This shaft carries the rotor, brake hub and encoder disc of a 50 W servo motor. Stations run rearward from the mounting face: the plain output end, 8 h6, starts at -25; a bearing of 8 bore lies from 0 to 7; a rotor sleeve of 9 bore, 25 long, starts at 7.75 with a key 3 × 3 × 22. From 35 to 58 the shaft passes a fixed 10.2 hole. A brake hub of 8 bore, 7 long, starts at 61 with a key 2 × 2 × 6 and a circlip behind it; a bearing of 6 bore lies from 73.5 to 79.5, also with a circlip. An encoder hub of 6.03 bore seats on the shaft's end at 87, with a set screw at 85.3. The output end bears 88 N across and 59 N along, at up to 4500 rpm, with 0.48 N m peak. 20,000 a year.

Bending is worst at the front bearing: 88 N × 28.5 mm = 2508 N mm, or 50 MPa in 8 mm. Medium-carbon C45 carries that without hardening. The shaft is turned from bar, its keyways and flat are milled, and its seats are ground between centres, so that they run true to each other.

A 10.5 collar from 7 to 7.75 stops the front bearing on one side and the rotor sleeve on the other. Behind it every step is smaller than the last: 8.98, 8.8, 7.98, 7.6 and 6. Sleeve, hub and rear bearing therefore all go on from the rear. The 8.8 waist leaves 0.7 a side in the fixed hole.

The bearing seats are 0.009 and 0.008 over size for a press fit. Sleeve and hub seats are 0.02 under, for retaining compound beside the keys. The shoulder at 73.5 passes rearward thrust to the rear bearing. A flat 0.4 deep takes the set screw, so its burr can't jam the encoder hub.

The part in CadQuery (millimetres):

```python
"""Shaft."""

import math
import cadquery as cq

LEAD_IN = 0.3
BOND_PLAY = 0.02
FRONT_BEARING = (8, 22, 7, 12.5, 13, 3.97, 7)  # 608: bore, outside, width, inner ring, shields' bore, ball, balls
REAR_BEARING = (6, 17, 6, 9, 9.5, 3.5, 6)  # 606: takes the thrust, for 21,000 h at rated speed and loads
FRONT_TIGHT = 0.009
REAR_TIGHT = 0.008
WAVE_H = 1.35
SHAFT_D, SHAFT_OUT = 8, 25  # 8 h6
SLEEVE_AT = 7.75
SLEEVE_L = 25
SLEEVE_BORE = 9
COLLAR_D, WAIST_D, NECK_D, CENTRE_HOLE = 10.5, 8.8, 7.6, 2
SLEEVE_KEY = (3, 22, 1.8, 1.4)  # DIN 6885: width, length, depth in the shaft, depth in the hub
HUB_KEY = (2, 6, 1.2, 1)  # DIN 6885
CIRCLIP = (5.7, 0.8, 0.7, 2.7, 1.3, 1.5)  # DIN 471 6 x 0.7: groove, its width, thickness, lug, back, gap
HUB_CIRCLIP = (7.6, 0.9, 0.8, 3.2, 1.5, 1.8)  # DIN 471 8 x 0.8
SHAFT_END_AT, FLAT_DEPTH, FLAT_L = 87, 0.4, 3.5
HUB_L = 7
HUB_BORE = 8
HUB_AT = 61
HUB_SEAT_L = 9
REAR_BEARING_AT = 73.5
CIRCLIP_AT = REAR_BEARING_AT + REAR_BEARING[2]


def tan(degrees):
    return math.tan(math.radians(degrees))


def turned(points):
    """Half section through the axis, from (radius, z) corners."""
    return cq.Workplane("XZ").polyline(points).close()


def shaft_steps():
    """Diameter and end station of each step, from the output end."""
    return [(SHAFT_D, -WAVE_H), (FRONT_BEARING[0] + FRONT_TIGHT, FRONT_BEARING[2]), (COLLAR_D, SLEEVE_AT),
            (SLEEVE_BORE - BOND_PLAY, SLEEVE_AT + SLEEVE_L), (WAIST_D, HUB_AT), (HUB_BORE - BOND_PLAY, HUB_AT + HUB_SEAT_L),
            (NECK_D, REAR_BEARING_AT), (REAR_BEARING[0] + REAR_TIGHT, SHAFT_END_AT)]


def shaft_profile():
    """(radius, station) corners; the seats of sleeve and hub end in a ramp."""
    steps, end = shaft_steps(), 0.5
    points = [(SHAFT_D / 2 - end, -SHAFT_OUT), (SHAFT_D / 2, end - SHAFT_OUT)]
    for (d, at), (after, _) in zip(steps, steps[1:]):
        points += [(d / 2, at), (after / 2, at + (0.8 if after in (WAIST_D, NECK_D) else 0))]
    last = steps[-1][0] / 2
    return points + [(last, SHAFT_END_AT - LEAD_IN), (last - LEAD_IN, SHAFT_END_AT)]


SHAFT_KEYS = [(SLEEVE_KEY, SLEEVE_BORE, SLEEVE_AT + SLEEVE_L / 2), (HUB_KEY, HUB_BORE, HUB_AT + HUB_L / 2)]
SHAFT_GROOVES = [(CIRCLIP, CIRCLIP_AT), (HUB_CIRCLIP, HUB_AT + HUB_L)]

centre = CENTRE_HOLE / 2 / tan(30)
shaft = turned([(0, centre - SHAFT_OUT), (CENTRE_HOLE / 2, -SHAFT_OUT), *shaft_profile(),
                (CENTRE_HOLE / 2, SHAFT_END_AT), (0, SHAFT_END_AT - centre)]).revolve(360, (0, 0, 0), (0, 1, 0))

for (groove, width, *_), at in SHAFT_GROOVES:
    shaft = shaft.cut(cq.Workplane("XY").workplane(offset=at).circle(groove).circle(groove / 2).extrude(width))

for (width, length, depth, _), seat, at in SHAFT_KEYS:
    shaft = shaft.cut(
        cq.Workplane("YZ").workplane(offset=seat / 2 - depth)
        .center(0, at).slot2D(length, width, 90).extrude(2 * depth)
    )

shaft = shaft.cut(
    cq.Workplane("XY", origin=(REAR_BEARING[0] / 2 - FLAT_DEPTH, 0, SHAFT_END_AT - FLAT_L))
    .box(1, REAR_BEARING[0], FLAT_L, centered=(False, True, False))
)

result = shaft
```
